- Connects a small electric motor to a magnet-driven spray pump, and keeps fingers and dirt off the magnet cup that spins between them.
- Datum: the pump's outer flange face, z = 0, with z along the shaft toward the motor.
- Pump flange: 54 mm round with three ears. Screws of 2.9 mm on a 60 mm circle, one of them at +y.
- Spinning cup: 41 mm across, from z = 3.5 to 30.5, then a 16 mm hub to z = 37.5. A set screw in the hub, at z = 34, is tightened from +y after assembly.
- Inside the cup stands the pump's fixed can, which holds back the liquid. The cup's magnet clears it by 0.7 mm all round. The can's own flange, 2.5 mm thick with 3.4 mm screw holes, is the outermost of the pump's.
- Motor: 48 mm across, 160 g, face at z = 41.5. It has an 11.8 mm spigot, 2 mm long, and M3 threads at x = ±12.5.
- The cup must run true to the pump, at up to 9,000 rpm and 0.25 N m.
- Splashed with spray liquid and hosed down. The shaft lies level; +y points down on the right-hand pump and up on the left-hand one, both 15° off plumb.
- Two per aircraft, 40,000 a year.

The lantern is a short cup, open toward the pump, with the motor on its floor. That shape drops straight out of a two-part mould, so it is injection moulded. PA6-GF30 is stiff enough to keep the motor in line, and 0.25 N m hardly loads it.

The bore is about 45 mm wide beside the spinning cup, which leaves it nearly 2 mm all round. Apart from the ears and three lips, the outside stays within the pump's 54 mm. The walls are about 2.5 mm and taper toward the motor for release.

The 3 mm floor has a 12 mm hole that centres the motor on its spigot, and two holes for its screws. The inner face of the floor stays 1 mm clear of the hub.

At the pump end a 3.5 mm flange repeats the pump's three ears, so one set of screws holds the whole drive. A slot at +y, open at the motor end, lets a key reach the set screw.

The screws alone would not centre the lantern on the pump. Lantern and can each have 0.25 mm of play on the screws, and the motor has 0.1 mm on its spigot. Together that is 0.6 of the 0.7 mm between magnet and can, so small moulding errors could make them rub. The flange therefore has three lips midway between its ears, 10 mm wide and 2 mm deep, that fit round the can's flange with 0.1 mm of play. Toward any one lip the lantern can shift 0.15 mm, until the other two touch. With the motor's 0.1 mm that makes 0.25 mm, so 0.45 mm of the gap is left for moulding errors. The lips stand 2 mm outside the pump's 54 mm.

The key slot is about 11 mm square. Left open, it would let in dirt and a fingertip, and on the left-hand pump it would catch water. A push-in plug of EPDM rubber closes it once the set screw is tight. The plug's inner lip is at most 1 mm thick, which leaves nearly 0.9 mm to the cup. The plug is a small moulding of its own, one for each lantern. It still has to be drawn and put on the parts list.

Water that still gets in leaves by two drain notches in the flange's pump face, 3 mm wide and 1.5 mm deep. One is 15° from +y and one 15° from -y, both toward -x, so each pump has one at its lowest point. The bore widens toward the pump, so the water runs to them.

The part in CadQuery (millimetres):

```python
"""Pump lantern. Joins the motor to the pump and covers the drive cup.
The pump's outer flange face, the brief's datum, lies at z = 66.5 here."""

import math
import cadquery as cq

DRAFT = 1.0
CLEAR = {3: 3.4, 4: 4.5, 5: 5.5, 6: 6.6, 8: 8.2}
PUMP_D = 54
VOLUTE_TOP = 64
PUMP_PCD = 60
CAN_FLANGE = 2.5
LANTERN_END = 108
PUMP_MOTOR_SCREWS = [(-12.5, 0), (12.5, 0)]
LIP_W, LIP_H, LIP_PLAY = 10, 2, 0.1  # three lips centre the lantern on the can's flange
DRAINS = (105, 255)  # bearings of the lowest point, on the right-hand pump and on the left-hand one
EAR_R = 4


def sin(angle):
    return math.sin(math.radians(angle))


def cos(angle):
    return math.cos(math.radians(angle))


def turned(x, y, angle):
    return (x * cos(angle) - y * sin(angle), x * sin(angle) + y * cos(angle))


def level(z):
    return cq.Workplane("XY", origin=(0, 0, z))


def revolved(corners):
    """Half a section as (radius, z), revolved about z."""
    return cq.Workplane("XZ").polyline(corners).close().revolve(360, (0, 0, 0), (0, 1, 0))


def pump_flange(plane):
    """A disc with three round-ended ears for the screws."""
    r = PUMP_D / 2
    tip = PUMP_PCD / 2
    root = math.sqrt(r**2 - EAR_R**2)  # where an ear's sides meet the disc
    sketch = plane.moveTo(*turned(root, -EAR_R, 90))
    for angle in (90, 210, 330):
        sketch = (
            sketch.lineTo(*turned(tip, -EAR_R, angle))
            .threePointArc(turned(tip + EAR_R, 0, angle), turned(tip, EAR_R, angle))
            .lineTo(*turned(root, EAR_R, angle))
            .threePointArc(turned(r, 0, angle + 60), turned(root, -EAR_R, angle + 120))
        )
    return sketch.close()


def flange_lips(plane):
    """Midway between the ears, across the flange's edge."""
    return plane.polarArray(PUMP_D / 2, 30, 360, 3).rect(4, LIP_W)


foot = VOLUTE_TOP + CAN_FLANGE
lantern = pump_flange(level(foot)).extrude(3.5, taper=DRAFT)
for high in (3.5, -LIP_H):
    lantern = lantern.union(flange_lips(level(foot)).extrude(high, taper=DRAFT))

# room for the can's flange
lantern = lantern.cut(level(VOLUTE_TOP).circle(PUMP_D / 2 + LIP_PLAY).extrude(CAN_FLANGE, taper=DRAFT))

shell = revolved(
    [(0, foot), (PUMP_D / 2 - 1.5, foot), (PUMP_D / 2 - 2.4, LANTERN_END), (0, LANTERN_END)]
).edges(">Z").fillet(3)
cavity = revolved(
    [
        (0, foot),
        (PUMP_D / 2 - 4, foot),
        (PUMP_D / 2 - 4.8, LANTERN_END - 3),
        (6.1, LANTERN_END - 3),
        (6, LANTERN_END),
        (0, LANTERN_END),
    ]
).edges("%CIRCLE").edges(cq.selectors.RadiusNthSelector(-2)).fillet(1)
lantern = lantern.union(shell).cut(cavity)

lantern = lantern.cut(level(foot).polarArray(PUMP_PCD / 2, 90, 360, 3).circle(CLEAR[3] / 2).extrude(3.5))
lantern = lantern.cut(level(LANTERN_END).pushPoints(PUMP_MOTOR_SCREWS).circle(CLEAR[3] / 2).extrude(-3))

# key slot for the set screw; a rubber plug closes it
lantern = lantern.cut(level(LANTERN_END).center(0, PUMP_D / 2 - 1).rect(12, 12).extrude(-11, taper=5))

for angle in DRAINS:
    face = cq.Plane(origin=(0, 0, foot), xDir=(cos(angle), sin(angle), 0), normal=(0, 0, 1))
    lantern = lantern.cut(cq.Workplane(face).center(PUMP_D / 2 - 2, 0).rect(6, 3).extrude(1.5, taper=DRAFT))

result = lantern
```
